This part hangs under a steering kingpin and carries one wheel's suspension; 100 a year. Origin: steering axis, at the kingpin's lower face. x points to the robot's middle, z up.

- Kingpin: a 23.7 mm spigot 3 long, with the wheel's leads coming down inside it, and eight M4 screws on a 45 mm circle, first at 22.5°.
- Swing arm pivot: an M8 screw along x at y -54.5, z -109.3. Strut top: M8 at y 4, z -34. Both seat on a face at x = 53, with arm and strut beyond it. The screws reach 8 and 8.4 mm in.
- Lead clips, M4: from below at x 12.75, y -42; on the x = 53 face at y -15.25, z -61.
- Keep clear of the tyre, 200 × 64, centred at z -126, of the hub's cover, 90 across where it reaches x = 42, and of the hub boss on it, 46 across, which reaches x = 46.5. All rise 6 mm.

A knock puts 60 N m and 400 N into the pivot, and 610 N into the strut. Wet floor.

One plate bent once joins the kingpin's face to the suspension's face without a weld. I cut it from 8 mm S355 by laser, bend it 90° with a 15 mm inside radius, and tap it. The strut's hole and the two M4 holes nearest the bend lie only 7 mm from it and would be drawn oval, so I drill those three after bending. Paint keeps the wet floor off the steel; threads and seats are masked. Eight millimetres also gives the two M8 screws a full diameter of thread.

The leg's inner face lies at x = 45, so the tyre's side has 13 mm of air, but the hub's cover only 3. Above the tyre there are 18 mm at rest and about 12 at full bump; the heads of the kingpin's M4 screws, which come from below, take about 3 of them.

The hub boss reaches further in than the leg's face, so the leg cannot go straight down. It slants to the pivot as a strap 45 mm wide, whose edge passes 9 mm from the boss at rest and 6 at full bump. There the 60 N m splits into about 42 N m of bending and 42 of twist: 87 and 49 MPa, or some 120 MPa together. S355 keeps a factor of more than 2.5.

A 24 mm hole takes the spigot and lets the leads through. A small tab at the plate's edge holds the first clip.

The model, in FreeCAD:

```python
"""Right knuckle."""

import FreeCAD as App
import Part
from FreeCAD import Vector
from math import cos, radians, sin, tan


def ring_of(count, circle, start=0):
    """Evenly spaced spots on a circle of that diameter."""
    return [(circle / 2 * cos(radians(start + 360 * k / count)), circle / 2 * sin(radians(start + 360 * k / count))) for k in range(count)]


CLEAR = {2.5: 2.9, 3: 3.4, 4: 4.5, 5: 5.5, 6: 6.6, 8: 9}
CLIP_REACH = 8
AXLE_Z = 100
SLEW_INNER = 45
SLEW_CLOCK = 22.5
KINGPIN_SPIGOT = 24
KNUCKLE_Z, KNUCKLE_T, KNUCKLE_R, KNUCKLE_HALF, LEG_X = 226, 8, 15, 32, 53
LEAD_CLIP, PLATE_CLIP_Y, LEG_CLIP_AT = 9.5, 42, (28, 165)  # two clips on the knuckle hold the wheel's leads off the tyre
PIVOT_AHEAD = 57
ARM_SLOPE = 17
STRUT_TOP = (-4, 192)


def rounded_outline(corners):
    """A face through (x, y, z) corners; a fourth number rounds that corner."""
    points = [Vector(*c[:3]) for c in corners]
    ends, arcs = [], []
    for i, c in enumerate(corners):
        here = points[i]
        if len(c) == 3:
            ends.append((here, here))
            arcs.append(None)
            continue
        r = c[3]
        back = (points[i - 1] - here).normalize()
        ahead = (points[(i + 1) % len(points)] - here).normalize()
        half_angle = back.getAngle(ahead) / 2
        length = r / tan(half_angle)
        start, end = here + back * length, here + ahead * length
        middle = here + (back + ahead).normalize() * (r / sin(half_angle) - r)
        ends.append((start, end))
        arcs.append(Part.Arc(start, middle, end).toShape())
    edges = []
    for i, arc in enumerate(arcs):
        if arc:
            edges.append(arc)
        edges.append(Part.LineSegment(ends[i][1], ends[(i + 1) % len(ends)][0]).toShape())
    return Part.Face(Part.Wire(edges))


def on_swing_arm(along):
    """y and z of a point on the swing arm's middle line."""
    return along * cos(radians(ARM_SLOPE)), AXLE_Z + along * sin(radians(ARM_SLOPE))


SLEW_INNER_SPOTS = ring_of(8, SLEW_INNER, SLEW_CLOCK)
PIVOT = on_swing_arm(PIVOT_AHEAD)


def make_left_knuckle():
    """Hangs from its upper face, under the kingpin."""
    half, t, bend = KNUCKLE_HALF, KNUCKLE_T, KNUCKLE_R + KNUCKLE_T
    y, pivot_z = PIVOT[0], PIVOT[1] - KNUCKLE_Z
    reach = LEAD_CLIP / 2 + CLIP_REACH

    top = rounded_outline([
        (LEG_X - bend, -half, -t),
        (LEG_X - bend, half, -t),
        (22, half, -t, 3),
        (22, PLATE_CLIP_Y + 8, -t, 4),
        (-10, PLATE_CLIP_Y + 8, -t, 10),
        (-half, 12, -t, 20),
        (-half, -half, -t, 30),
    ]).extrude(Vector(0, 0, t))

    edge = Part.Face(Part.makePolygon([
        Vector(LEG_X - bend, -half, 0),
        Vector(LEG_X - bend, half, 0),
        Vector(LEG_X - bend, half, -t),
        Vector(LEG_X - bend, -half, -t),
        Vector(LEG_X - bend, -half, 0),
    ]))
    fold = edge.revolve(Vector(LEG_X - bend, 0, -bend), Vector(0, 1, 0), 90)

    leg = rounded_outline([
        (LEG_X, -half, -bend),
        (LEG_X, half, -bend),
        (LEG_X, half, -bend - 26, 30),
        (LEG_X, y + 17, pivot_z + 22, 30),
        (LEG_X, y + 17, pivot_z - 17, 15),
        (LEG_X, y - 8, pivot_z - 17, 15),
        (LEG_X, -half, -bend - 26, 20),
    ]).extrude(Vector(-t, 0, 0))

    body = top.fuse([fold, leg]).removeSplitter()

    holes = []
    plate_holes = [((0, 0), KINGPIN_SPIGOT), ((reach, PLATE_CLIP_Y), 4)]
    plate_holes += [(spot, CLEAR[4]) for spot in SLEW_INNER_SPOTS]
    for spot, d in plate_holes:
        holes.append(Part.makeCylinder(d / 2, t + 2, Vector(spot[0], spot[1], -t - 1)))
    leg_holes = [(PIVOT, 8), (STRUT_TOP, 8), ((LEG_CLIP_AT[0] - reach, LEG_CLIP_AT[1]), 4)]
    for spot, d in leg_holes:
        holes.append(Part.makeCylinder(d / 2, t + 2, Vector(LEG_X - t - 1, spot[0], spot[1] - KNUCKLE_Z), Vector(1, 0, 0)))
    return body.cut(holes)


result = make_left_knuckle().mirror(Vector(0, 0, 0), Vector(0, 1, 0))
Part.show(result)
```
